Hot cooling air leaves a tilting cooker through holes in the top of its round housing. A hood must gather it and send it backward. This part is the hood's roof and sides. Datum: housing axis; y up, z toward the mouth, in mm.

- Housing outside radius 310. Air holes lie within x ±110, z −154 to 74.
- Two sensors with their cables rise to y 377.
- Front: a separate sheet bowed to radius 225, at z 95 where it meets the sides and z 140 in the middle.
- Back: an upright grille 267 wide at z −180. A splash baffle ends 20 behind it, x ±125, y 319 to 411.
- The housing tilts from 35° mouth-up to 75° mouth-down and is hosed daily; water should not run in between grille and baffle from above.
- Quantity: 200 a year.

The hood must clear sensors and baffle and shed water. One strip of 1.5 mm 304 stainless, laser-cut and folded twice, gives roof and both sides with no seam on top.

It is 270 mm wide, so the 267 mm grille fits inside. The roof's top lies at y 415 and its underside at 413.5, which clears the baffle by 2.5 mm and the sensor cables by 36 mm. The sides run parallel to the housing's axis, so each meets the cylinder along a straight line at √(310² − 133.5²) = 280 mm. Their lower edges need no curved cut.

At the front the sides end at z 95, and the roof follows the bow forward to z 140. At the back the roof and the top 55 mm of each side run on for 35 mm. This eave covers the gap to the baffle while the housing is level or mouth-up, and air still leaves below it.

The mouth-down end of the tilt sets the eave's length. At 75° the outlet faces up, and water falls toward the 2.5 mm slit between baffle and roof. An eave of 22 mm would reach only 2 mm past the baffle and shelter 2 / tan 75° = 0.5 mm of the slit. At 35 mm it reaches 15 mm past the baffle and shelters 15 / tan 75° = 4 mm, which covers the whole slit. The 8.5 mm gaps at the baffle's ends stay open, but water there lands on the grille's closed margin, beyond its openings at x ±104, and runs off below the eave.

The part in CadQuery (millimetres):

```python
"""Vent hood."""

import math
import cadquery as cq

SHEET = 1.5

SKIN_R = 310
VENT_HALF, VENT_TOP, VENT_CORNER, VENT_BOW, VENT_BACK, VENT_EAVE = 135, 415, 95, 45, -180, 35
VENT_R = (VENT_HALF ** 2 + VENT_BOW ** 2) / (2 * VENT_BOW)
VENT_CENTRE = VENT_CORNER + VENT_BOW - VENT_R
VENT_IN = VENT_HALF - SHEET
VENT_FOOT = math.sqrt(SKIN_R ** 2 - VENT_IN ** 2)

length = VENT_CORNER + 2 * VENT_BOW - VENT_BACK
foot = (0, VENT_FOOT, VENT_BACK - VENT_EAVE)
inside = (
    cq.Workplane("XY", origin=foot)
    .box(2 * VENT_IN, VENT_TOP - SHEET - VENT_FOOT, length, centered=(True, False, False))
    .faces(">Y").edges("|Z").fillet(SHEET)
)
hood = (
    cq.Workplane("XY", origin=foot)
    .box(2 * VENT_HALF, VENT_TOP - VENT_FOOT, length, centered=(True, False, False))
    .faces(">Y").edges("|Z").fillet(2 * SHEET)
    .cut(inside)
)

# seen from above: the sides end at the corners, and the top is bowed forward
bow_half = VENT_HALF - 2 * SHEET - 1
bow_end = VENT_CENTRE + math.sqrt(VENT_R ** 2 - bow_half ** 2)
plan = (
    cq.Workplane("XZ")
    .moveTo(-1.5 * VENT_HALF, VENT_CORNER - 2 * VENT_R)
    .lineTo(1.5 * VENT_HALF, VENT_CORNER - 2 * VENT_R)
    .lineTo(1.5 * VENT_HALF, VENT_CORNER)
    .lineTo(bow_half, VENT_CORNER)
    .lineTo(bow_half, bow_end)
    .threePointArc((0, VENT_CORNER + VENT_BOW), (-bow_half, bow_end))
    .lineTo(-bow_half, VENT_CORNER)
    .lineTo(-1.5 * VENT_HALF, VENT_CORNER)
    .close()
    .extrude(-2 * VENT_TOP)
)
hood = hood.intersect(plan)

# the eave over the outlet
outlet = (
    cq.Workplane("XY", origin=(0, -55, VENT_BACK - 2 * VENT_EAVE))
    .box(3 * VENT_HALF, VENT_TOP, 2 * VENT_EAVE, centered=(True, False, False))
)
result = hood.cut(outlet)
```
